- Job: cover and cool the speed controller of one drone motor, in the rotor's downwash.
- Seat: a flat face 140 × 64 with a 1 mm gasket and four M3 threads at (±65, ±27). Datum: the case's rim plane, z outward.
- Board: 118 × 52 × 1.6, outer face at z = 6.6, screws at (−52, ±19) and (55, 19).
- Heat: about 50 W from two transistor rows at y = ±7.5, x from −20 to 18, 2.3 high. A soft pad, 38 × 22 × 1.5, 6 W/mK, lies on them and works at 1.1.
- A lamp on the board shines out at x = −58, through a lens with a 17 × 46 foot and two M3 screws 34 apart.
- Rain, rinsing, crop chemicals.
- 240,000 a year.

The case must be heat sink, lid and board carrier at once, so it is die cast in A380 rather than moulded in plastic.

- Outside it is 140 × 64 × 20 mm, with 3 mm walls at their thinnest and a 2.5 mm roof. Sixteen fins, 6 mm high, run across it.
- Two ribs reach down from the roof to z = 10, which leaves the pad its 1.1 mm. Their tips offer about 340 mm², so 50 W costs 0.0011 / (6 × 0.00034) × 50 = 27 K. A flat roof would be 8.6 mm from the transistors, too far for the pad.
- Three posts hold the board at z = 6.6. The inner room is cut off at its corners, which leaves metal for the four long screws.
- A 7 × 20 slot lets the lamp's light out, with a threaded boss at each end for the lens. The drill's tip comes to z = 10.25, so bosses that ended at z = 13.5 would be 3.25 mm too short: both holes would open into the room, and water could creep in along the threads. The bosses therefore reach down to z = 8.5, which leaves 1.75 mm of metal below the drill's tip and 1.9 mm of air over the board.
- Everything draws along z; only the screw holes are drilled.

CAD program (build123d, mm):

```python
"""Controller case."""

from math import radians, tan
from build123d import *

ESC_L = 140
ESC_H = 64
ESC_DEPTH, ESC_BOARD_Z, BOARD_T, ESC_FIN = 20, 5, 1.6, 6
ESC_SCREWS = [(x, y) for x in (-65, 65) for y in (-27, 27)]
ESC_BOARD_SCREWS = [(-52, 19), (-52, -19), (55, 19)]
FET_X = (-14, -1, 12)
FET_Y = 7.5
FET_H = 2.3
PAD_GAP = 1.1
LENS_X, LENS_SCREW = -58, 17


def outline(points, radius=0):
    """A closed sketch through (x, y) or (x, y, corner radius)."""
    area = sum(a[0] * b[1] - a[1] * b[0] for a, b in zip(points, [*points[1:], points[0]]))
    with BuildSketch(mode=Mode.PRIVATE) as sketch:
        Polygon(*[tuple(p[:2]) for p in points][::1 if area > 0 else -1], align=None)
        for p in points:
            if r := p[2] if len(p) > 2 else radius:
                fillet(sketch.vertices().sort_by_distance((p[0], p[1], 0))[0], r)
    return sketch.sketch.face()


def oblong(x0, x1, y0, y1, radius=0):
    return outline([(x0, y0), (x1, y0), (x1, y1), (x0, y1)], radius)


def slab(width, height, radius=0, x=0, y=0):
    return oblong(x - width / 2, x + width / 2, y - height / 2, y + height / 2, radius)


def pad(sketch, z0, z1, draft=0, on=Location(), mode=Mode.ADD):
    """Extrudes the sketch from z0 to z1, narrowing by the draft on the way. on: one place or several."""
    down = z1 < z0
    with BuildPart(mode=Mode.PRIVATE) as feature:
        face = sketch.mirror(Plane.XZ) if down else sketch
        extrude(face if face.normal_at().Z > 0 else -face, abs(z1 - z0), taper=draft)
    add([place * Pos(0, 0, z0) * Rot(180 * down, 0, 0) * feature.part for place in (on if isinstance(on, list) else [on])], mode=mode)


def pocket(sketch, z0, z1, draft=0, on=Location()):
    pad(sketch, z0, z1, draft, on, Mode.SUBTRACT)


def turn(profile, on=Location(), mode=Mode.ADD):
    """Revolves (radius, z) or (radius, z, corner radius) about z."""
    with BuildPart(mode=Mode.PRIVATE) as feature:
        revolve(Plane.XZ * outline(profile), Axis.Z)
    add([place * feature.part for place in (on if isinstance(on, list) else [on])], mode=mode)


def boss(d, z0, z1, at=((0, 0),), draft=0, on=Location(), mode=Mode.ADD):
    """Round bosses, d across at z0 and narrowing toward z1."""
    turn([(0, z0), (d / 2, z0), (d / 2 - abs(z1 - z0) * tan(radians(draft)), z1), (0, z1)], [place * Pos(x, y) for place in (on if isinstance(on, list) else [on]) for x, y in at], mode)


def bore(d, z0, z1, at=((0, 0),), draft=0, on=Location()):
    boss(d, z0, z1, at, draft, on, Mode.SUBTRACT)


def drill(*groups):
    """Machined holes. A group is (mouths, diameter, depth, kind); each mouth's z points out of the metal."""
    for places, d, depth, kind in groups:
        if kind == "tap":
            core, end = (d - PITCH[d]) / 2, depth + 2 * PITCH[d]
            turn([(0, 1), (d / 2, 1), (d / 2, -depth), (core, -depth), (core, -end), (0, -end - 0.6 * core)], list(places), Mode.SUBTRACT)
        else:
            bore(d, 1, -depth, on=list(places))


def mouths(points, z, on=Location(), down=False):
    return [on * Pos(x, y, z) * Rot(180 * down, 0, 0) for x, y in points]


def mirrored(half):
    """A whole outline from its right half."""
    right = [p for p in half if p[0]]
    return right + [(-p[0], *p[1:]) for p in reversed(right)]


PITCH = {3: 0.5, 4: 0.7, 5: 0.8, 6: 1, 8: 1.25, 24: 1.5, 30: 1.5}
LENS_SCREWS = [(LENS_X, -LENS_SCREW), (LENS_X, LENS_SCREW)]
ESC_ROOM = mirrored([(57, -29, 2), (67, -19, 2), (67, 19, 2), (57, 29, 2)])
ESC_HOLES = [(mouths(ESC_SCREWS, 0, down=True), 3.4, ESC_DEPTH + 1, "plain"), (mouths(ESC_BOARD_SCREWS, ESC_BOARD_Z + BOARD_T, down=True), 3, 8, "tap"), (mouths(LENS_SCREWS, ESC_DEPTH), 3, 8, "tap")]
blank = False

roof, board = ESC_DEPTH - 2.5, ESC_BOARD_Z + BOARD_T
with BuildPart() as part:
    pad(slab(ESC_L, ESC_H, 5), 0, ESC_DEPTH, 1)
    pad(slab(2.4, ESC_H - 2), ESC_DEPTH, ESC_DEPTH + ESC_FIN, 4, [Pos(x, 0, 0) for x in range(-46, 48, 6)])
    boss(5.6, ESC_DEPTH, ESC_DEPTH + ESC_FIN - 0.5, [(-22, y) for y in (-27, 27)], 4)  # ejector bosses and cross ribs among the fins
    pad(slab(12, 2.4, 0, 14), ESC_DEPTH, ESC_DEPTH + ESC_FIN - 2, 4, [Pos(0, y, 0) for y in (-14, 14)])
    pad(slab(16, 38, 3, 59), ESC_DEPTH, ESC_DEPTH + 3, 25)
    pocket(outline(ESC_ROOM), 0, roof, 2)
    boss(7.5, roof, board, ESC_BOARD_SCREWS, 2)
    boss(7.5, roof, roof - 9, LENS_SCREWS, 2)  # long enough to close the lens's tapped holes toward the room
    for y in (-FET_Y, FET_Y):  # ribs that take the transistors' heat
        pad(slab(38, 5, 1, FET_X[1], y), roof, board + FET_H + PAD_GAP, 2)
    pocket(slab(7, 20, 2, LENS_X), ESC_DEPTH, roof, 3)
    if not blank:
        drill(*ESC_HOLES)

result = part.part
```
